- Role: pivot pin for a small plastic gate that straddles a metal plate. It must stay in for the life of the device, and the gate must still turn freely by 28 degrees.
- Datum: the floor of a round recess in the gate's front, 9 mm wide and 0.8 mm deep.
- From there to the gate's back face is 8.4 mm. The 3.5 mm aluminium plate lies in a slot midway.
- Holes through gate and plate: 4.2 mm.
- The thumb pushes the gate with up to 40 N, and its spring with up to 12 N.
- In front, it may stand out of the gate by 1 mm; behind, by the same.
- Outdoor use in water and mud.
- 20,000 a year, fitted from the front.

An ordinary rivet squeezes whatever it joins, and this gate has to turn. So the 4 mm shank is 8.5 mm long, 0.1 mm more than the gate measures from recess floor to back, and ends in a shoulder. The tail is closed against that shoulder and not against the plastic.

The tail is a thin tube with a 2.4 mm bore. It rolls outward with little force to a ring 5.4 mm across and 0.4 mm thick, which overlaps the 4.2 mm hole by 0.6 mm all round.

The head is flat, 8 mm across and 1.4 mm high, with a rounded edge. In its recess it stands out by only 0.6 mm, so it doesn't snag.

304 stainless steel resists the wet and is soft enough to cold head and to roll. The shank has 0.2 mm of play in the holes, and the thumb's 40 N hardly loads it.

CAD program (CadQuery, mm):

```python
"""Gate rivet."""

import cadquery as cq

GATE_T = 9.2
RIVET_D = 4
RIVET_HEAD_D = 8
RIVET_HEAD_H = 1.4
RIVET_EDGE = 0.4
RECESS_DEPTH = 0.8
RIVET_GRIP = GATE_T - RECESS_DEPTH + 0.1  # the tail is rolled onto the rivet's own shoulder, so the gate stays free
RIVET_STEM, RIVET_BORE, RIVET_TAIL_D, RIVET_TAIL_H = 3.2, 2.4, 5.4, 0.4
riveted = True

head = (
    cq.Workplane("XY")
    .circle(RIVET_HEAD_D / 2)
    .extrude(RIVET_HEAD_H)
    .faces(">Z")
    .edges()
    .fillet(RIVET_EDGE)
)
shank = cq.Workplane("XY").circle(RIVET_D / 2).extrude(-RIVET_GRIP)

if riveted:
    tail_d, tail_h = RIVET_TAIL_D, RIVET_TAIL_H
else:
    spread = (RIVET_TAIL_D ** 2 - RIVET_BORE ** 2) / (RIVET_STEM ** 2 - RIVET_BORE ** 2)
    tail_d, tail_h = RIVET_STEM, round(RIVET_TAIL_H * spread, 1)
tail = (
    cq.Workplane("XY")
    .workplane(offset=-RIVET_GRIP)
    .circle(tail_d / 2)
    .circle(RIVET_BORE / 2)
    .extrude(-tail_h)
)

result = head.union(shank).union(tail)
```
